A toy quadcopter has a small camera in a ball in its nose, tilted by hand from level to 60° down. This is the ball's visible front half; 100,000 are needed a year. Measure from the ball's centre, y aft, z up. The nose has a slot 18.6 mm wide for the ball, less a friction ring of 1 mm cord on each side, squeezed to 0.8. The rear half meets this one at y 0 and brings 3 mm pivot pins along x, a 1 mm peg at z 7.3 and a 1.4 mm screw at z −7.3, which enters by 4.1 mm. The camera's lens barrel is 6 mm across from y −8.4 to −3.4, with an 8 mm square sensor behind it, on a board 9 mm wide and 14.6 mm high that lies from y −0.8 to 0 and has half-round notches, 3.1 mm across, for posts at z ±7.3. In front goes a round window, 11.6 mm across, to be glued in 0.3 mm ahead of the barrel. At 60° down, something on this half must meet a fixed tongue whose edge lies at y 10.4, z −6.

It is handled and seen, and it takes a self-tapping screw, so I mould it in ABS with 1 mm walls. The slot less two squeezed rings leaves 17 mm between the flats; the ball itself is 23 mm across.

The nose is cut flat at y −9.5. A recess there, 11.9 mm across and 0.8 mm deep, seats the window. Behind it a tube, 6.1 mm at its narrow front end, centres the lens barrel, and its rear end stops the sensor's housing at y −3.4. That fixes the 0.3 mm gap to the window's seat.

Two 3 mm posts stand at z ±7.3, one with a 1.1 mm pilot for the screw and one with a hole for the peg. Half-round notches in the rim clear the pins. Holes 4.9 mm deep would do for the screw and the peg, but the posts would be solid below them: about 3 mm of ABS behind a 1 mm skin, which would leave sink marks on the visible ball. So both holes go 6.9 mm deep, which leaves 1 mm of skin at their ends.

The tongue's edge lies 12 mm from the centre, 30° below the horizontal. A lug at the very bottom, reaching out to 13 mm, gets there after exactly 60° of tilt.

The part in CadQuery (millimetres):

```python
"""Ball front."""

import math
import cadquery as cq

WALL = 0.9  # usual wall of the toy's ABS pieces; here it only sets the corner radius
RIB_DRAFT = 0.6  # ribs, posts and bores
CORNER_R = WALL / 2
GAP = 0.15  # between mouldings that key into each other
PILOT_D = 1.1
PILOT_DEPTH = 6.9  # of both posts' holes: deeper than screw and peg need, to core the posts out behind the visible skin
BOSS_D = 3.0
BALL_R = 11.5
BALL_FLAT = 8.5
BALL_FACE = -9.5
BALL_FRONT_WALL = 1.0
WINDOW_D = 11.6
WINDOW_SEAT = 0.8
PIN_D = 3
BALL_POST_Z = 7.3
PEG_D = 1.0
STOP_W = 2
STOP_OUT = 13
BARREL_D = 6
BARREL_L = 5


def tan(degrees):
    return math.tan(math.radians(degrees))


def along_y(x, z, d, y0, y1, angle=0.0):
    """A round post or hole along y that is d across at y0, and grows toward y1 by angle."""
    base, way = cq.Vector(x, y0, z), cq.Vector(0, y1 - y0, 0).normalized()
    length = abs(y1 - y0)
    if angle:
        post = cq.Solid.makeCone(d / 2, d / 2 + length * tan(angle), length, base, way)
    else:
        post = cq.Solid.makeCylinder(d / 2, length, base, way)
    return cq.Workplane(obj=post)


def ball_half(inset=0.0):
    """The front half of the ball, between its flats."""
    flat, end = BALL_FLAT - inset, -BALL_FACE - (WINDOW_SEAT + inset if inset else 0)
    far = flat - end * tan(RIB_DRAFT)
    between = (
        cq.Workplane("XY", origin=(0, 0, -15))
        .polyline([(-flat, 0), (flat, 0), (far, -end), (-far, -end)])
        .close()
        .extrude(30)
    )
    return (
        cq.Workplane("XY")
        .sphere(BALL_R - inset)
        .rotate((0, 0, 0), (0, 1, 0), 90)
        .intersect(between)
    )


def pin_notches():
    """Room in the front half's rim for the rear half's pins"""
    return cq.Workplane("YZ", origin=(-BALL_R, 0, 0)).circle((PIN_D + 0.1) / 2).extrude(2 * BALL_R)


CAMERA_FRONT = BALL_FACE + WINDOW_SEAT + 0.3
CAMERA_SHOULDER = CAMERA_FRONT + BARREL_L


def make_ball_front():
    room = ball_half(BALL_FRONT_WALL).cut(
        along_y(0, 0, BARREL_D + 0.3 + 2 * BALL_FRONT_WALL, CAMERA_SHOULDER, BALL_FACE, RIB_DRAFT)
    )
    for z in (BALL_POST_Z, -BALL_POST_Z):
        room = room.cut(along_y(0, z, BOSS_D, 0, BALL_FACE, RIB_DRAFT))
    room = (
        room.edges()
        .filter(lambda e: e.geomType() != "LINE" and e.Center().y < CAMERA_SHOULDER - 0.1)
        .fillet(CORNER_R)
    )

    # lower stop
    stop = (
        cq.Workplane("YZ", origin=(-STOP_W / 2, 0, 0))
        .polyline([(0, -BALL_R + 0.4), (0, -STOP_OUT), (-1.2, -STOP_OUT + 0.2), (-2.6, -BALL_R + 0.7)])
        .close()
        .extrude(STOP_W)
    )

    return (
        ball_half()
        .cut(room)
        .cut(along_y(0, 0, WINDOW_D + 2 * GAP, BALL_FACE + WINDOW_SEAT, BALL_FACE - 1))
        .cut(along_y(0, 0, BARREL_D + 0.1, BALL_FACE, 0, RIB_DRAFT))
        .cut(along_y(0, -BALL_POST_Z, PILOT_D, 0, -PILOT_DEPTH))
        .cut(along_y(0, BALL_POST_Z, PEG_D + GAP, 0, -PILOT_DEPTH))
        .cut(pin_notches())
        .union(stop)
    )


result = make_ball_front()
```
